A steering-angle encoder has to hang through a 25 mm steel plate, so that the pinion on its shaft reaches a ring gear below. Design its holder. The datum is the plate's upper face.

The plate has a 64 mm bore, 171 mm from the steering axis, and three M5 threads on a 39 mm radius round it. The encoder is 58 mm in diameter and 48 mm tall. Its mounting face must lie 36 mm below the datum. Below that face it has a centring pilot, 35.95 mm in diameter and 10 mm long, and it takes three M4 screws from below on a 24 mm radius. The pinion's hub begins 47 mm below the datum.

Under the plate, a slewing ring of 275 mm diameter is centred on the steering axis. Gear forces on the encoder are small, but the gear centres must hold. Quantity: 200 a year.

The holder has to centre the encoder on the plate's bore, so everything that locates is round and can be turned. I choose aluminium 6061, because the load is small.

The outside is 63.95 mm, a close fit in the 64 mm bore. Under the plate it passes the slewing ring with 1.5 mm to spare, so it can't grow. The inside is 59 mm for the 58 mm encoder, which leaves a wall of about 2.5 mm.

A 4 mm floor lies 36 mm down, with a 36 mm bore for the encoder's pilot. Its underside ends at 40 mm, 7 mm above the pinion's hub. A flange of 92 × 6 mm rests on the plate and sets the depth.

Three 5.5 mm holes in the flange and three 4.5 mm holes in the floor take the screws. A chamfer at the lower end leads the cup into its bore.

CAD program (build123d, mm):

```python
"""Encoder cup. Sinks the angle encoder through the plate, down to the ring gear."""

import math
from build123d import *

PLATE = 25  # thickness of the steel plate that the cup hangs through
RING_Z, RING_T, RING_SPACER_T = 285, 25, 3
SLEW_Z, SLEW_H = RING_Z + RING_T + RING_SPACER_T, 35
SLEW_TOP, SLEW_RECESS = SLEW_Z + SLEW_H, 3
SWING_Z = SLEW_TOP - SLEW_RECESS
SWING_TOP = SWING_Z + PLATE
UNIT_BORE = 64  # the plate's bore, which takes the cup
ENCODER_D = 58
ENCODER_PILOT = (36, 10)
ENCODER_Z = 334
CUP_D, CUP_FLANGE_T, CUP_FLOOR_T = 92, 6, 4
CUT = Mode.SUBTRACT
UP = (0, 0, 1)
ON_BASE = (Align.CENTER, Align.CENTER, Align.MIN)
CLEARANCE = {3: 3.4, 4: 4.5, 5: 5.5, 6: 6.6, 8: 9, 10: 11, 12: 13.5, 16: 17.5}


def rod(d, starts, way, length, mode=Mode.ADD):
    """A round feature from each start, along way."""
    with Locations(*[Plane(start, z_dir=way).location for start in starts]):
        Cylinder(d / 2, length, align=ON_BASE, mode=mode)


def drill(d, starts, way, depth):
    rod(d, starts, way, depth, CUT)


def outline(corners, plane=Plane.XY):
    """A face through corners (u, v) or (u, v, radius)."""
    with BuildSketch() as face:
        with BuildLine():
            Polyline(*[c[:2] for c in corners], close=True)
        make_face()
        for u, v, radius in (c for c in corners if len(c) == 3):
            fillet(face.vertices().sort_by_distance((u, v, 0))[0], radius)
    return plane * face.sketch


def circle_of(radius, count, phase=0):
    return [(radius * math.cos(a), radius * math.sin(a)) for a in (math.radians(phase + 360 * k / count) for k in range(count))]


def at_z(points, z):
    return [(x, y, z) for x, y in points]


def turn(profile):
    """Revolves a half section (radius, z) about Z."""
    revolve(outline(profile, Plane.XZ), Axis.Z)


ENCODER_HOLES, CUP_HOLES = circle_of(24, 3), circle_of(39, 3, 180)
UNIT_SPIGOT_R = UNIT_BORE / 2 - 0.025
CUP_FLOOR = ENCODER_Z - SWING_TOP
CUP_LOW = CUP_FLOOR - CUP_FLOOR_T
CUP_OUTSIDE = [(UNIT_SPIGOT_R - 1, CUP_LOW), (UNIT_SPIGOT_R, CUP_LOW + 1), (UNIT_SPIGOT_R, 0), (CUP_D / 2, 0), (CUP_D / 2, CUP_FLANGE_T)]
CUP_INSIDE = [(ENCODER_D / 2 + 1, CUP_FLANGE_T), (ENCODER_D / 2 + 0.5, CUP_FLANGE_T - 0.5), (ENCODER_D / 2 + 0.5, CUP_FLOOR), (ENCODER_PILOT[0] / 2, CUP_FLOOR), (ENCODER_PILOT[0] / 2, CUP_LOW)]

with BuildPart() as cup:
    turn(CUP_OUTSIDE + CUP_INSIDE)
    drill(CLEARANCE[5], at_z(CUP_HOLES, 0), UP, CUP_FLANGE_T)
    drill(CLEARANCE[4], at_z(ENCODER_HOLES, CUP_LOW), UP, CUP_FLOOR_T)

result = cup.part
```
